- Job: hold the stepper that turns two cam shafts through one toothed belt, under a plate stacker's deck.
- Datum: the motor's axis, and the outer face of the upright plate (the hanger) that carries the bracket.
- Hanger: its lower edge is 33.5 mm above the axis. It has two M3 threads 40 mm above the axis, 12 mm either side.
- Motor: 42 mm square, 20 mm long, 120 g, with a 22 mm pilot and M3 threads on a 31 mm square. Its 18 mm shaft points at the hanger.
- Pulleys: 15 mm long, starting 1.3 mm from the hanger's face. The cam shafts lie 43.5 mm above the motor's axis, 70 mm either side.
- Belt: closed loop, 2.8 to 8.8 mm from the hanger's face, its upper strand 50.9 mm above the axis. It has no tensioner.
- Pull: 0.14 Nm / 5.1 mm = 27 N.
- The hanger's screws are tightened with the motor in place.
- 400 a year, inside a housing.

The motor must stand off the hanger by the length of its pulley, and it must move to tighten the belt. One sheet folded to a Z does both. It is 2 mm 5052, laser-cut and bent at a 2 mm radius.

- The motor's face sits 19 mm from the hanger. Less the sheet, that leaves 17 mm for a 15 mm pulley with 1.3 mm on one side and 0.7 mm on the other.
- The sheet is 42 mm wide, like the motor.
- The middle web lies 28 to 30 mm above the axis, inside the belt's loop, so no strand touches it.
- The foot ends 2.9 mm below the belt's upper strand. Its bend ends 1.5 mm below the hanger's edge, so the foot lies flat.
- The foot's screws are 10 mm above the web, and a key reaches them over the motor.
- Their slots are 6 x 3.4 mm and upright. They give 2.6 mm of travel, and pulling the motor down tightens the belt.

The model, in CadQuery:

```python
"""Cam bracket."""

import cadquery as cq

NEMA = {17: (42, 31, 3), 11: (28, 23, 2.5)}  # body, hole spacing, thread
PILOT_D = 22
CAM_STAND = 19
CAM_T = 2
CAM_SCREWS = [(-12, 40), (12, 40)]

near = cq.selectors.NearestToPointSelector

bracket = (
    cq.Workplane("XZ")
    .polyline([
        (CAM_STAND, -21),
        (CAM_STAND, 30),
        (CAM_T, 30),
        (CAM_T, 48),
        (0, 48),
        (0, 30 - CAM_T),
        (CAM_STAND - CAM_T, 30 - CAM_T),
        (CAM_STAND - CAM_T, -21),
    ])
    .close()
    .extrude(21, both=True)
    # the sheet is bent at a radius of one thickness
    .edges(near((CAM_STAND, 0, 30)) + near((0, 0, 30 - CAM_T)))
    .fillet(2 * CAM_T)
    .edges(near((CAM_T, 0, 30)) + near((CAM_STAND - CAM_T, 0, 30 - CAM_T)))
    .fillet(CAM_T)
)

holes = (
    cq.Workplane("YZ")
    .circle(PILOT_D / 2 + 0.25)
    .rarray(NEMA[17][1], NEMA[17][1], 2, 2)
    .circle(1.7)
    .pushPoints(CAM_SCREWS)
    .slot2D(6, 3.4, 90)
    .extrude(CAM_STAND)
)

result = bracket.cut(holes)
```
